- 6,000 a year, for the tops of the antenna masts on a delivery drone.
- The part joins a round satellite antenna to its mast and keeps the two in line.
- Mast: carbon tube, 6 mm outside, upright, ending directly under the antenna's centre.
- Antenna: 70 mm across, 15 mm high, 55 g, with a flat underside that takes foam tape.
- Its lead leaves through the side; keep everything outside the antenna below 4 mm above its underside.
- The mast is folded 80° by hand with the antenna on, so the joint also carries the antenna sideways.
- It must not screen or disturb the antenna and its compass.
- Outdoors, -10 to 40 °C.

Metal near the antenna and its compass is ruled out, and 6,000 a year suit a mould, so this is one PC-ABS moulding.

A flat disc 2 mm thick gives the foam tape its full area. A rim with a 70.2 mm bore centres the antenna. It rises only 2.5 mm above the floor, below the lead, and is 1.4 mm thick.

Underneath, a socket 12 mm deep takes the bonded mast: two diameters of length to hold the antenna when the mast lies folded. Its bore widens from 6.05 mm at the floor to 6.3 mm at the mouth, which releases the core and leaves room for adhesive. The disc closes the bore and so sets the mast's depth. Outside, the socket flares from 10.2 to 13 mm where it meets the disc, as bending is greatest there. The whole part is round and draws straight along its axis, without slides.

The model, in FreeCAD:

```python
"""Antenna seat. Z = 0 is the disc's underside, where the mast ends; the floor that takes the antenna is at Z = SEAT_T."""

import FreeCAD as App
import Part
from FreeCAD import Vector

MAST_D = 6
PUCK_D = 70
SEAT_T = 2


def turned(profile):
    """Revolves (diameter, height) points about the Z axis."""
    points = [Vector(d / 2, 0, z) for d, z in profile]
    face = Part.Face(Part.makePolygon(points + points[:1]))
    return face.revolve(Vector(0, 0, 0), Vector(0, 0, 1), 360)


seat = turned([(0, 0), (MAST_D + 0.05, 0), (MAST_D + 0.3, -12), (9.6, -12), (10.2, -1.5), (13, 0), (PUCK_D + 1, 0), (PUCK_D + 3, SEAT_T), (PUCK_D + 3.1, 4.5), (PUCK_D + 0.3, 4.5), (PUCK_D + 0.2, SEAT_T), (0, SEAT_T)])

result = seat
Part.show(result)
```
